Weld spatter and knocks would soon end the encoder at the rear of a welding gun's servo cylinder. This part covers it and carries its cable socket.

Distances run rearward from the end plate on which it sits.

- End plate: 84 mm square; four M4 threads, 10 mm deep, on a 20 x 70 mm pattern.
- Encoder: 59 mm across its ears; with its hub and screw it ends at 26 mm.
- Four M8 tie-rod nuts stand on the plate, on a 68 mm square. They must stay reachable with a socket wrench while the cover is on.
- Cable socket: flange 24 mm along the axis by 36 mm across, on one flat side, its middle at 13 mm; four M3 screws on a 16 x 29 mm pattern; leads need a 14 mm hole.
- Stay within the 84 mm square and 45 mm length.
- Quantity: 200 a year.

The nuts take the corners and the encoder takes the middle, so the cover is a square block with four round corner notches and a round room. It is milled from 6061-T6, which gives thick walls against knocks and metal for the socket's threads.

The room is 62 mm in diameter and 28 mm deep. It clears the ears by 1.5 mm a side and the hub screw by 2 mm. The notches have a 12 mm radius round each tie rod, enough for a wrench on a 13 mm nut, and leave about 5 mm of wall to the room.

The block is 33 mm long. A round boss adds 5 mm behind, so the floor over the encoder is 10 mm thick.

Between the notches, each side keeps a flat about 50 mm wide, which takes the 36 mm flange. The M3 threads are 7 mm deep and blind. Only the 14 mm lead hole opens into the room. The cover screws' heads are sunk 6.5 mm.

The part in OpenSCAD (millimetres):

```openscad
// Encoder cover. The end plate's face, from which the brief measures, lies at z = -260; rearward is -z.

$fn = 96;
eps = 0.01;

SQUARE = 84;
TIE_SQUARE = 68;
END_PLATE_REAR = -260;
COVER_REAR = -293;
COVER_BOSS = [56, 5];  // diameter, height
COVER_ROOM = [62, 28];  // diameter, depth
COVER_NOTCH = 12;
COVER_SCREWS = [20, 70];
COVER_SUNK = 6.5;
FEEDBACK_Z = -273;
SOCKET_SCREWS = [16, 29];

// A hole down from the origin, along -z.
module hole(d, depth, through = false) {
    below = through ? eps : 0;
    translate([0, 0, -depth - below])
        cylinder(d = d, h = depth + below + eps);
}

module grid(size) {
    for (j = [1, -1], i = [-1, 1])
        translate([i * size[0] / 2, j * size[1] / 2])
            children();
}

module socket_holes(z, depth) {
    translate([SQUARE / 2, 0, z])
        rotate([0, 90, 0]) {
            // socket leads
            hole(14, 13);
            // socket screws, M3
            grid(SOCKET_SCREWS)
                hole(3, depth);
        }
}

module cover_holes() {
    // encoder room
    translate([0, 0, END_PLATE_REAR])
        hole(COVER_ROOM[0], COVER_ROOM[1]);
    // cover screws
    translate([0, 0, COVER_REAR])
        rotate([180, 0, 0])
            grid(COVER_SCREWS) {
                hole(4.5, END_PLATE_REAR - COVER_REAR, through = true);
                hole(8, COVER_SUNK);  // counterbore
            }
    socket_holes(FEEDBACK_Z, 7);
}

module cover_outline() {
    difference() {
        square(SQUARE, center = true);
        // tie rods
        grid([TIE_SQUARE, TIE_SQUARE])
            circle(COVER_NOTCH);
    }
}

module cover() {
    difference() {
        union() {
            translate([0, 0, COVER_REAR])
                linear_extrude(END_PLATE_REAR - COVER_REAR)
                    cover_outline();
            translate([0, 0, COVER_REAR - COVER_BOSS[1]])
                cylinder(d = COVER_BOSS[0], h = COVER_BOSS[1] + eps);
        }
        cover_holes();
    }
}

cover();
```
